- Two jobs in an ocean float's hull: a deck for batteries, and a frame that keeps the hull round.
- Hull: aluminium tube, 140 mm outside, 131 mm bore. The next frames are 232 mm below and 197 mm above. It must not buckle at 20.2 MPa; at 10.1 MPa its bore would shrink by about 0.13 mm in radius if free.
- Datum: hull axis, angles from +X.
- Posts with M5 studs: 57 mm radius at 90°, 210° and 330°.
- Passing through: a 44 mm pump housing on the axis; a 6 mm oil tube at (0, −30) mm; a 5 mm air hose at 57.5 mm radius, 150°.
- Two 220 g packs hang below on M4 screws, 38 mm from the axis at 45° and 225°.
- Leads with plugs of up to 17 × 8.6 mm pass near the wall at 0°, 237° and 303°.
- 24 a year.

Without frames the tube would go oval at about 6 MPa. The deck has to stop that as it starts, so fit and an unbroken rim come first. It is 130.8 mm across, which leaves 0.1 mm all round: it slides in freely, and at 6 MPa the shrinking hull has left only about 0.02 mm for an oval to grow. At about 8 MPa the hull closes onto the deck all round, before 1,000 m.

Notches at the edge would be easier for the leads, but each would leave a piece of hull unsupported. So leads pass through closed slots, 24 × 10 mm, at 55 mm radius. That takes a plug and leaves about 5 mm of rim. The rim's thinnest place is 3.4 mm, beside the 9 mm air hose hole, which is sized for a grommet.

Sheet of 5052-H32, 4 mm thick, is laser-cut with all its openings. Only the rim is milled, because the fit lies there. The middle hole is 46 mm and clears the pump housing by 1 mm. The oil tube has an 8 mm hole, which leaves 3 mm to the middle one, and the packs' screws have 4.5 mm holes.

The model, in OpenSCAD:

```openscad
// Battery disc.

$fn = 192;

HULL_BORE = 131;
FIT = 0.1;                      // the disc's play in the hull, all round
AIR_WAY_R = 57.5;
AIR_PORT_AZ = 150;
SUCTION = [0, -30];
BARREL_D = 44;

// the discs are the hull's frames, so their rims are unbroken
DISC_D = HULL_BORE - 2 * FIT;
DISC_T = 4;
PILLAR_R = 57;

// slots pass the leads with their plugs on; this disc has none at 270
WAY_R = 55;
WAY_L = 24;
WAY_W = 10;
HARNESS_WAYS = [237, 270, 303];
LIMIT_WAY = 0;

PACK_R = 38;
GROMMET_D = 9;

function polar(r, az) = [r * cos(az), r * sin(az)];
function spaced(count, start = 0) = [for (k = [0 : count - 1]) start + 360 * k / count];

PILLAR_PLACES = [for (az = spaced(3, 90)) polar(PILLAR_R, az)];
AIR_WAY = polar(AIR_WAY_R, AIR_PORT_AZ);
PACK_PLACES = [for (az = spaced(2, 45)) polar(PACK_R, az)];

module slot(length, width) {
    hull()
        for (side = [-1, 1])
            translate([side * (length - width) / 2, 0])
                circle(d = width);
}

// holes: [diameter, places]; ways are the angles of the slots for leads.
module disc(d, holes, ways = []) {
    linear_extrude(DISC_T)
        difference() {
            circle(d = d);
            for (hole = holes, place = hole[1])
                translate(place)
                    circle(d = hole[0]);
            for (az = ways)
                translate(polar(WAY_R, az))
                    rotate(az + 90)
                        slot(WAY_L, WAY_W);
        }
}

DISC_HOLES = [[5.5, PILLAR_PLACES], [GROMMET_D, [AIR_WAY]]];
BATTERY_BAY_HOLES = concat(DISC_HOLES, [[BARREL_D + 2, [[0, 0]]], [8, [SUCTION]]]);

module battery_disc() {
    disc(DISC_D, concat(BATTERY_BAY_HOLES, [[4.5, PACK_PLACES]]),
         ways = [HARNESS_WAYS[0], HARNESS_WAYS[2], LIMIT_WAY]);
}

battery_disc();
```
